- Rear end of a hosed-down stepper motor, with bearing, encoder and two connectors; 5,000 a year.
- Datum: stator joint and shaft axis; z rearward, y up.
- Stator: 60 mm square, corner recesses with walls at 19.8 mm, bore 35.16 mm; rotor gap 0.08 mm; the rotor ends at z -2.5.
- Bearing: 22 mm outside, z 0 to 7, sliding, 27 N radial; spring and shim behind: 1.7 mm, 30 N. A 6.34 mm shaft end passes on.
- Winding and link board: outside a radius of 18.8 mm and inside flats 27.1 mm from the axis, to z 10.7. A plug header at x 19.1 to 25.4, y ±5.5 continues rearward.
- Encoder board: underside at z 16.2; dowels of 2 mm at (4.6, ±13), M2.5 screws at (0, ±13).
- Connectors: M12 x 1, upright, at x ±11.75, z 20, seated at y 29.8, each on a 12 x 1 O-ring.
- Tie screws: M3, at (-16.5, 26.5) and each quarter turn, ending at z 5.7.
- Flat cover at z 32.5, with an O-ring in its own groove and a lip 1.5 mm into the chamber; M2.5 screws at (±26.2, 26.2) and (±16, -26.2).

Bearing housing and connector chamber are one A380 casting, since a joint between them would be another place for water to enter. A wall 1.8 mm thick divides the winding from the chamber, with a window for the header.

As at any end of a 0.08 mm gap, the bearing seat is cut together with the spigot that enters the stator bore. The seat is 8.7 mm deep, for bearing, spring and shim.

The connector seats reach 21 mm to each side, past the recess walls at 19.8 mm. So the upper recesses stop in shoulders at z 6.5, while the lower ones run through. Each port has a gland 0.75 mm deep for its 1 mm O-ring.

The tie screws' threads are blind, so no water follows them in. Bosses at z 16.2 carry the encoder board, and holes reamed to grip the dowels fix its place to the shaft. Another boss takes an earth screw. The outside has 0.55 degrees of draft and ends 60.6 mm wide.

CAD program (CadQuery, mm):

```python
"""Rear bell."""

import math
import cadquery as cq

FRAME = 60
RECESS = 19.8  # from the axis to the walls of the corner recesses
LOBE_R = 3.3
ROOT_R = 3.5  # leaves 3.8 round the axis of each M4 cap screw that holds the motor by its front flange
OUTER_DRAFT = 0.55
CORE_DRAFT, CAST_R = 2.5, 1
EDGE = 0.3
TIE_AT = (-16.5, 26.5)
TIE_D = 3
TIE_CORE = 2.5
TAPPED, DRILLED = 7, 9.5  # blind threads
REAR_L = 32.5
COIL_ROOM_AT, COIL_ROOM_R = 27.8, 8  # an octagon
HUB_R = 18
HUB_INNER_R = 15.7
SPIGOT_H = 1.5
SPIGOT_PLAY = 0.01
SPIGOT_RELIEF = 0.5  # the spigot's root lies below the joint face, clear of the stator's sharp bore
HUB_POCKETS, HUB_POCKET_R, HUB_POCKET_W, HUB_POCKET_ARC, HUB_POCKET_DEEP = 6, 14.3, 2.2, 42, 7.5
BEARING_W = 7
BEARING_SEAT_D = 22.01  # the bearing slides in it; the one at the motor's front end locates the rotor
WAVE_HIGH = 1.2
SHIM = (16, 21.9, 0.5)  # its thickness is picked to suit the stack's length
POLES = 8
BORE_D = 35.16  # leaves an air gap of 0.08
SHOULDER_Z = 6.5
REAR_ROOM_DEEP, REAR_WALL = 11.9, 1.8
BOSS_D, BOSS_Z, STUB_HOLE_D = 6, 16.2, 8
BOSS_TAPPED, BOSS_DRILLED = 5, 6.5
CHAMBER_HALF, CHAMBER_TOP, CHAMBER_DRAFT = 26.8, 24.5, 1.5
WINDOW = [(18.4, -6.4), (23.5, -6.4), (26.1, -3.4), (26.1, 3.4), (23.5, 6.4), (18.4, 6.4)]  # passes the motor header with its latch guard
EARTH_AT = (19.5, -11.5)
RECEPTACLE_X, RECEPTACLE_Z = 11.75, 20
SEAT_Y, SEAT_D = 29.8, 18.6
GLAND_D, GLAND_DEEP = 14.5, 0.75  # room for the O-ring; the receptacle's collar covers it and bears all round
PORT_D = 12
COVER_SCREWS_AT = [(side * x, y) for side in (1, -1) for x, y in ((26.2, 26.2), (16, -26.2))]
ENCODER_TURN = -90  # puts the encoder board's own plug header below the encoder's connector, so that no lead crosses the code disc on the shaft
ENCODER_HOLES = 26
DOWEL_IN = 4.4
DOWEL_BESIDE = 4.6
DOWEL_SEAT_D = 1.99
DOWEL_CORE = 1.8
DOWEL_DRILLED = 5.2
SMALL_SCREW_D = 2.5
SMALL_CORE = 2.05
SEAT_DEEP = BEARING_W + WAVE_HIGH + SHIM[2]
FLOOR_Z = REAR_ROOM_DEEP + REAR_WALL
SPIGOT_D = BORE_D - SPIGOT_PLAY
POLE_PITCH = 360 / POLES


def turned(point, degrees):
    """The point turned about the axis."""
    c, s = math.cos(math.radians(degrees)), math.sin(math.radians(degrees))
    return (point[0] * c - point[1] * s, point[0] * s + point[1] * c)


def lean(length, degrees):
    return length * math.tan(math.radians(degrees))


def mirrored(corners):
    """The corners of a right half, followed by those of its left half."""
    return corners + [(-x, y, r) for x, y, r in reversed(corners)]


def outline(corners):
    """A sketch through corners (x, y, radius)."""
    sketch = cq.Sketch().polygon([c[:2] for c in corners + corners[:1]])
    for x, y, radius in corners:
        sketch = sketch.reset().vertices(cq.selectors.NearestToPointSelector((x, y, 0))).fillet(radius)
    return sketch.reset()


TIES_AT = [turned(TIE_AT, 90 * k) for k in range(4)]
ENCODER_SCREWS_AT = [(ENCODER_HOLES / 2, 0), (-ENCODER_HOLES / 2, 0)]
ENCODER_BOSSES_AT = [turned(p, ENCODER_TURN) for p in ENCODER_SCREWS_AT]
ENCODER_DOWELS_AT = [(x, DOWEL_BESIDE) for x, _ in ENCODER_SCREWS_AT]
DOWELS_AT = [turned(p, ENCODER_TURN) for p in ENCODER_DOWELS_AT]


def half_at(z):
    return FRAME / 2 + lean(z, OUTER_DRAFT)


def housing():
    """The rear end: recessed below, square above."""
    def inside(e):
        return 0.01 < e.Center().z < REAR_L - 0.01

    def on_skin(e):
        c = e.Center()
        return max(abs(c.x), abs(c.y)) > half_at(c.z) - 0.01

    def recesses(y, height):
        side = FRAME - 2 * RECESS
        return (
            cq.Workplane("XY")
            .pushPoints([(FRAME / 2, y), (-FRAME / 2, y)])
            .rect(side, side)
            .extrude(height, taper=OUTER_DRAFT)
        )

    return (
        cq.Workplane("XY", origin=(0, 0, REAR_L))
        .rect(2 * half_at(REAR_L), 2 * half_at(REAR_L))
        .extrude(-REAR_L, taper=OUTER_DRAFT)
        .cut(recesses(-FRAME / 2, REAR_L + 1))
        .cut(recesses(FRAME / 2, SHOULDER_Z))  # the upper recesses end in shoulders
        .edges().filter(lambda e: inside(e) and not on_skin(e)).fillet(ROOT_R)
        .edges().filter(lambda e: inside(e) and on_skin(e)).fillet(LOBE_R)
    )


def chamber():
    """The connector chamber, whose mouth passes inside the cover's screws."""
    corners = mirrored([(11, -CHAMBER_HALF, 3), (12.6, -23.4, 4), (CHAMBER_HALF, -12.7, 3), (CHAMBER_HALF, 19.5, 3), (21.8, CHAMBER_TOP, 3)])
    return (
        cq.Workplane("XY", origin=(0, 0, REAR_L))
        .placeSketch(outline(corners))
        .extrude(FLOOR_Z - REAR_L, taper=CHAMBER_DRAFT)
        .edges("<Z").fillet(CAST_R)
    )


def octagon(apothem, radius):
    """A sketch with a side across each pole."""
    corner = (apothem, lean(apothem, POLE_PITCH / 2))
    return outline([(*turned(corner, k * POLE_PITCH), radius) for k in range(POLES)])


def coil_room():
    """The room for the coil ends round the bell's hub, from its joint face to its floor."""
    hub = cq.Solid.makeCone(HUB_R, HUB_R + lean(REAR_ROOM_DEEP, CORE_DRAFT), REAR_ROOM_DEEP)
    return (
        cq.Workplane("XY")
        .placeSketch(octagon(COIL_ROOM_AT, COIL_ROOM_R))
        .extrude(REAR_ROOM_DEEP, taper=CORE_DRAFT)
        .cut(cq.Workplane(obj=hub))
        .edges(">Z").fillet(CAST_R)
    )


def hub_pocket():
    """A cored pocket between the bearing boss and its spigot; the ribs between the pockets tie the two together."""
    inner, outer = HUB_POCKET_R - HUB_POCKET_W / 2, HUB_POCKET_R + HUB_POCKET_W / 2
    return (
        cq.Workplane("XY")
        .moveTo(outer, 0)
        .threePointArc(turned((outer, 0), HUB_POCKET_ARC / 2), turned((outer, 0), HUB_POCKET_ARC))
        .threePointArc(turned((HUB_POCKET_R, HUB_POCKET_W / 2), HUB_POCKET_ARC), turned((inner, 0), HUB_POCKET_ARC))
        .threePointArc(turned((inner, 0), HUB_POCKET_ARC / 2), (inner, 0))
        .threePointArc((HUB_POCKET_R, -HUB_POCKET_W / 2), (outer, 0))
        .close()
        .extrude(HUB_POCKET_DEEP, taper=CORE_DRAFT)
    )


def rear_bell_body():
    """The rear bell before its bores and threads."""
    spigot_core = cq.Solid.makeCone(HUB_INNER_R + lean(SPIGOT_H, CORE_DRAFT), HUB_INNER_R, SPIGOT_H, cq.Vector(0, 0, -SPIGOT_H))
    spigot = (
        cq.Workplane("XY")
        .circle(SPIGOT_D / 2)
        .extrude(-SPIGOT_H)
        .edges("<Z").chamfer(EDGE)
        .cut(cq.Workplane(obj=spigot_core))
    )
    body = housing().cut(coil_room()).union(spigot)
    pocket = hub_pocket()
    for k in range(HUB_POCKETS):
        body = body.cut(pocket.rotate((0, 0, 0), (0, 0, 1), k * 360 / HUB_POCKETS))

    bosses = (  # bosses for the encoder board and the earth tag
        cq.Workplane("XY", origin=(0, 0, BOSS_Z))
        .pushPoints([(x / 2, y) for x, y in DOWELS_AT])
        .slot2D(DOWEL_BESIDE + BOSS_D, BOSS_D)
        .pushPoints([EARTH_AT])
        .circle(BOSS_D / 2)
        .extrude(FLOOR_Z - BOSS_Z, taper=-CORE_DRAFT)
    )
    window = (
        cq.Workplane("XY", origin=(0, 0, FLOOR_Z + CAST_R))
        .placeSketch(outline([(*p, 0.5) for p in WINDOW]))
        .extrude(-REAR_WALL - 2 * CAST_R, taper=CHAMBER_DRAFT)
    )
    return (
        body.cut(chamber())
        .union(bosses)
        .edges()
        .filter(lambda e: abs(e.Center().z - FLOOR_Z) < 0.01 and math.hypot(e.Center().x, e.Center().y) < HUB_R)
        .fillet(CAST_R)
        .cut(window)
    )


def drilled(points, z, diameter, length):
    """Round cores along z from the given height; a negative length goes down."""
    return cq.Workplane("XY", origin=(0, 0, z)).pushPoints(points).circle(diameter / 2).extrude(length)


def receptacle_cut(diameter, depth):
    """Round cores for both receptacles, inward from their seats."""
    return (
        cq.Workplane("XZ", origin=(0, SEAT_Y, RECEPTACLE_Z))
        .pushPoints([(RECEPTACLE_X, 0), (-RECEPTACLE_X, 0)])
        .circle(diameter / 2)
        .extrude(depth)
    )


bore = [(0, 0), (BEARING_SEAT_D / 2 + EDGE, 0), (BEARING_SEAT_D / 2, EDGE), (BEARING_SEAT_D / 2, SEAT_DEEP), (STUB_HOLE_D / 2, SEAT_DEEP), (STUB_HOLE_D / 2, FLOOR_Z), (0, FLOOR_Z)]
relief = cq.Workplane("XY").circle(HUB_R + CAST_R).circle(SPIGOT_D / 2).extrude(SPIGOT_RELIEF)

result = (
    rear_bell_body()
    .cut(cq.Workplane("XZ").polyline(bore).close().revolve(360, (0, 0, 0), (0, 1, 0)))
    .cut(relief)  # relief at the spigot's root
    # blind threads, M3
    .cut(drilled(TIES_AT, 0, TIE_D, TAPPED))
    .cut(drilled(TIES_AT, 0, TIE_CORE, DRILLED))
    # blind threads, M2.5
    .cut(drilled(COVER_SCREWS_AT, REAR_L, SMALL_SCREW_D, -TAPPED))
    .cut(drilled(COVER_SCREWS_AT, REAR_L, SMALL_CORE, -DRILLED))
    .cut(drilled(ENCODER_BOSSES_AT, BOSS_Z, SMALL_SCREW_D, -BOSS_TAPPED))
    .cut(drilled(ENCODER_BOSSES_AT, BOSS_Z, SMALL_CORE, -BOSS_DRILLED))
    .cut(drilled(DOWELS_AT, BOSS_Z, DOWEL_SEAT_D, -DOWEL_IN))
    .cut(drilled(DOWELS_AT, BOSS_Z, DOWEL_CORE, -DOWEL_DRILLED))
    .cut(drilled([EARTH_AT], BOSS_Z, SMALL_SCREW_D, REAR_ROOM_DEEP - BOSS_Z))
    .cut(receptacle_cut(SEAT_D, -1))
    .cut(receptacle_cut(GLAND_D, GLAND_DEEP))
    .cut(receptacle_cut(PORT_D, 10))  # M12 x 1
)
```
